Cables pass the drone's petrol tank through an upright slot in the plywood frame at each end of the tank bay. We need a closure for the left-hand slots that keeps vapour away from the electrics.

The slot is 9 mm wide and 32 mm high, with 4 mm corner radii. Measured from its centre, three round cables cross it on the vertical centreline: 2.5 mm diameter at 10.5 mm below, 3.5 mm at 3.5 mm below, and 2.5 mm at 3.5 mm above. The closure is bonded to the flat frame face on the tank side. The cables shake with the engine but carry no load. Expect petrol vapour and -20 to 50 °C. Two per aircraft, 120 a year.

The closure must stay soft round moving cables and survive petrol, which points to nitrile rubber. A flat diaphragm is enough, so it is laser-cut from 1 mm sheet with no mould.

It measures 15 x 42 mm with 4 mm corners. That overlaps the slot by 3 mm at each side and 5 mm at top and bottom, which is the bonding land. The three holes are 0.5 mm smaller than their cables, 2.0 mm for the 2.5 mm cables and 3.0 mm for the 3.5 mm one, so that the stretched rubber grips them. Holes 0.1 mm larger than the cables would be easier to thread, but a gap of 0.05 mm would stay open round each cable, about 1.4 mm² in all, and let vapour through to the electrics. Between neighbouring holes there is 4.5 mm of rubber.

There are no slits, since a slit would open as a cable moves. The price is that the leads have to be threaded through before their plugs go on.

CAD program (CadQuery, mm):

```python
"""Left lane seal."""

import cadquery as cq

POD_Z = 400
CHARGE = 4.2
LEAD = 3.5
WIRE = 2.5

LANE_Z = (392, 399, 406, 413)
LANE_SEAL = (15, 42, 1)
LANE_GRIP = 0.5  # each hole is this much smaller than its cable, so that the rubber grips it
LANE_CABLES, LANE_MIDDLE = {1: (CHARGE, CHARGE, WIRE, WIRE), -1: (WIRE, LEAD, WIRE)}, sum(LANE_Z) / len(LANE_Z) - POD_Z
side = -1

seal = cq.Workplane("XY").box(*LANE_SEAL).edges("|Z").fillet(4)
for d, z in zip(LANE_CABLES[side], LANE_Z):
    hole = (
        cq.Workplane("XY")
        .moveTo(0, z - POD_Z - LANE_MIDDLE)
        .circle((d - LANE_GRIP) / 2)
        .extrude(LANE_SEAL[2], both=True)
    )
    seal = seal.cut(hole)

result = seal
```
